Six a year, please: the member that joins the rear ends of an airship rudder's five ribs, so that they swing together.

It runs parallel to the hinge, 1,620 mm behind it. From the lowest rib, the others cross it at 1,374, 2,614, 3,854 and 5,094 mm. Each rib is 0.8 mm sheet with a round hole of 20.2 mm (lengthened to an oval in the lowest), and is bonded on. The lowest slopes by 12°; the rest are square. Air load on the film gives this member at most 13 N per metre, sideways. It sits far aft on the ship, where each gram needs ballast at the bow. Temperature falls to -60 °C.

The ribs' holes set the outside at 20 mm, with 0.2 mm left for adhesive. What remains is the wall and the length.

The longest span is 1,374 mm. At 13 N/m it bends with 13 × 1.374² ÷ 8 = 3.1 N·m. A 1 mm wall has a section modulus of 270 mm³, so the stress is 11 MPa and the sag about 3 mm. That is enough, and the whole tube weighs only 0.83 kg.

It is one length of drawn 6063-T6 tube, sawn to 5,144 mm and painted. That leaves 25 mm beyond each end rib, so the bond goes all round. There are no cross holes: the glue carries the small loads, and a hole would weaken a thin wall.

CAD program (CadQuery, mm):

```python
"""Trailing tube. It stands along z; z = 0 is its lower end, 25 mm below the lowest rib."""

from math import radians, tan
import cadquery as cq

HINGE_X, TRAILING_X, RUDDER_ROOT_SLOPE = 55850, 57470, -12
RIBS_AT_HINGE = (4720, 5750, 6990, 8230, 9470)
TRAILING_D = 20
TUBE_WALL = 1
TUBE_END = 25

TRAILING_Z = round(RIBS_AT_HINGE[0] + (TRAILING_X - HINGE_X) * tan(radians(RUDDER_ROOT_SLOPE)) - TUBE_END)
TRAILING_L = RIBS_AT_HINGE[-1] + TUBE_END - TRAILING_Z
diameter = TRAILING_D
wall = TUBE_WALL
length = TRAILING_L

result = cq.Workplane("XY").circle(diameter / 2).circle(diameter / 2 - wall).extrude(length)
```
